Between a robot's tool flange and the wide top plate of its carton gripper, a connecting piece is missing. The flange's face is the datum.

- Flange to ISO 9409-1-80-6-M8: face Ø100, recess Ø50 and 6 mm deep, six M8 threads on Ø80 starting at 30°, and an 8 mm pin on Ø80 at 0°, standing 8 mm out.
- Top plate: 10 mm aluminium with a Ø160 opening, and six Ø11 holes on Ø196, the first at 0°.
- The plate must come off without the connecting piece leaving the robot.
- Tilting moment at the flange: 700 N m in work, 2,100 N m in an emergency stop.
- Its weight and height both count against the payload.
- 300 a year.

This is a disc with two bolt circles, so it is turned from 6061-T6 and drilled in a jig. Aluminium keeps it light on the end of the arm.

A Ø50 spigot, 5 mm high, centres it in the flange's recess. A reamed hole on the pin sets its heading. Six M8 screws go up from below; their heads lie inside the top plate's Ø160 opening, so they don't need counterbores. In an emergency stop the most loaded one carries about 4 × 2,100/(6 × 0.08) = 17.5 kN, so they are class 12.9, with a proof load of 35 kN.

The top plate hangs on M10 threads in the disc itself, so it comes off while the disc stays. In the hardest stop the most loaded of them carries about 4 × 2,100/(6 × 0.196) = 7.1 kN. The thread runs through the full 16 mm, which is 1.6 diameters in aluminium.

That thread sets the thickness: 16 mm at the rim, and 17 under a Ø110 pad that meets the flange. The outside is Ø230, which leaves 12 mm beyond the M10 holes. A Ø34 bore saves weight.

CAD program (build123d, mm):

```python
"""Gripper adapter."""

import math
from collections import namedtuple
from build123d import *

WAYS = {"+X": (1, 0, 0), "-X": (-1, 0, 0), "+Y": (0, 1, 0), "-Y": (0, -1, 0), "+Z": (0, 0, 1), "-Z": (0, 0, -1)}
Holes = namedtuple("Holes", "way level spots d depth tap seat rise ream", defaults=(0, 0, 0, False))
COARSE = {3: 0.5, 4: 0.7, 5: 0.8, 6: 1, 8: 1.25, 10: 1.5, 12: 1.75, 16: 2, 20: 2.5}


def ring(circle, count, start=0, centre=(0, 0)):
    return [polar(circle / 2, start + 360 * k / count, centre) for k in range(count)]


def polar(radius, angle, centre=(0, 0)):
    return centre[0] + radius * math.cos(math.radians(angle)), centre[1] + radius * math.sin(math.radians(angle))


def tapped(way, level, spots, d, depth, through=0, pitch=0):
    """Tapped holes: drilled three pitches deeper than the thread, or through so much metal."""
    pitch = pitch or COARSE[d]
    return Holes(way, level, spots, round(d - pitch, 1), through or depth + 3 * pitch, (d, pitch, depth))


def steps(start, *lengths):
    """(radius, z) along a stepped round: from start, each (diameter, to z)."""
    ends = [start, *(z for _, z in lengths)]
    return [(d / 2, z) for (d, end), begin in zip(lengths, ends) for z in (begin, end)]


def profile(outer, inner=None, edge=0.5):
    """Half section of a turned piece, with its square outside corners chamfered."""
    points = [Vector(p) for p in (*outer, *(inner or [(0, outer[0][1]), (0, outer[-1][1])])[::-1])]
    out = []
    for a, p, b in zip(points[-1:] + points, points, points[1:] + points[:1]):
        u, v = (p - a).normalized(), (b - p).normalized()
        size = min(edge, 0.4 * (p - a).length, 0.4 * (b - p).length)
        out += [p - u * size, p + v * size] if size and p.X and u.cross(v).Z > 0.999 and abs(u.X * u.Y) < 1e-6 else [p]
    return [(round(p.X, 3), round(p.Y, 3)) for p in out]


FLANGE_DROP = 190  # from the tilting axis of the robot's wrist down to the tool flange's face
SLIP, TIGHT = 0.04, 0.02  # a pilot is so much under its bore; a bore so much under the bearing or dowel that is pressed in
CENTRE = (0, 0)
CROSS_DROP = 82  # from the same axis down to a gear shaft in the wrist
ROLL_STACK = (38, 72, 92, 94)  # the reducer that carries the tool flange, measured down from that shaft: top, its own flange from and to, output face
FLANGE_T = FLANGE_DROP - CROSS_DROP - ROLL_STACK[3]
FLANGE_TAPS = tapped("-Z", 0, ring(80, 6, 30), 8, FLANGE_T, FLANGE_T)
FLANGE_DOWEL = Holes("-Z", 0, [polar(40, 0)], 8 - TIGHT, 10, ream=True)
ADAPTER_H = 17
ADAPTER = profile(steps(-ADAPTER_H, (230, -1), (110, 0), (50 - SLIP, 5)), steps(-ADAPTER_H, (34, 5)), 1)
ADAPTER_SCREWS = Holes("-Z", -ADAPTER_H, FLANGE_TAPS.spots, 9, ADAPTER_H)
ADAPTER_TAPS = tapped("-Z", -ADAPTER_H, ring(196, 6), 10, 16, 16)


def on(way, level, spot=CENTRE):
    """The plane of a face that looks that way, with its origin at the spot."""
    at = list(spot)
    at.insert("XYZ".index(way[1]), level)
    return Plane(tuple(at), x_dir=(0, 1, 0) if way[1] == "X" else (1, 0, 0), z_dir=WAYS[way])


def at(way, level, spot=CENTRE):
    return on(way, level, spot).location


def places(holes, lift=0):
    return [at(holes.way, holes.level, spot) * Pos(0, 0, lift) for spot in holes.spots]


def half(points, plane=Plane.XY):
    """Sketch of a half section (radius, z) beside the plane's normal."""
    return Face(Wire.make_polygon([plane.from_local_coords((r, 0, z)) for r, z in points]))


def outline(points, plane=Plane.XY):
    """Sketch of a polygon whose corners (u, v, radius) may be rounded."""
    flat, bends = [Vector(p[0], p[1]) for p in points], []
    for a, p, b, given in zip(flat[-1:] + flat, flat, flat[1:] + flat[:1], points):
        u, v, r = (a - p).normalized(), (b - p).normalized(), given[2] if len(given) > 2 else 0
        angle = math.radians(u.get_angle(v)) / 2
        bends.append([p + u * (r / math.tan(angle)), p + (u + v).normalized() * (r / math.sin(angle) - r), p + v * (r / math.tan(angle))] if r else [p])
    edges = []
    for bend, following in zip(bends, bends[1:] + bends[:1]):
        edges += [Edge.make_three_point_arc(*bend)] if len(bend) > 1 else []
        edges.append(Edge.make_line(bend[-1], following[0]))
    return plane * Face(Wire(edges))


def spin(points, plane=Plane.XY, mode=Mode.ADD):
    """Revolves a half section, whose corners may be rounded, about the plane's normal."""
    sketch = outline(points, Plane(plane.origin, x_dir=plane.x_dir, z_dir=-plane.y_dir))
    revolve(sketch, Axis(plane.origin, plane.z_dir), mode=mode)


def drill(*patterns, frame=Location()):
    """Patterns of plain, counterbored, reamed or tapped holes."""
    for holes in patterns:
        r = holes.d / 2
        wall = [(r, -holes.depth), (r, 0)]
        if holes.tap:
            d, _, length = holes.tap
            wall = [(r, -holes.depth), (r, -length)] * (length < holes.depth) + [(d / 2, -length), (d / 2, 0)]
        if holes.seat:
            wall += [(holes.seat / 2, 0), (holes.seat / 2, holes.rise)]
        cutter = Solid.revolve(half([(0, -holes.depth), *wall, (0, holes.rise)]), 360, Axis.Z)
        add([frame * place * cutter for place in places(holes)], mode=Mode.SUBTRACT)


ADAPTER_DOWEL = FLANGE_DOWEL._replace(way="+Z", d=8)

with BuildPart() as adapter:
    spin(ADAPTER)
    drill(ADAPTER_SCREWS, ADAPTER_TAPS, ADAPTER_DOWEL)

result = adapter.part
```
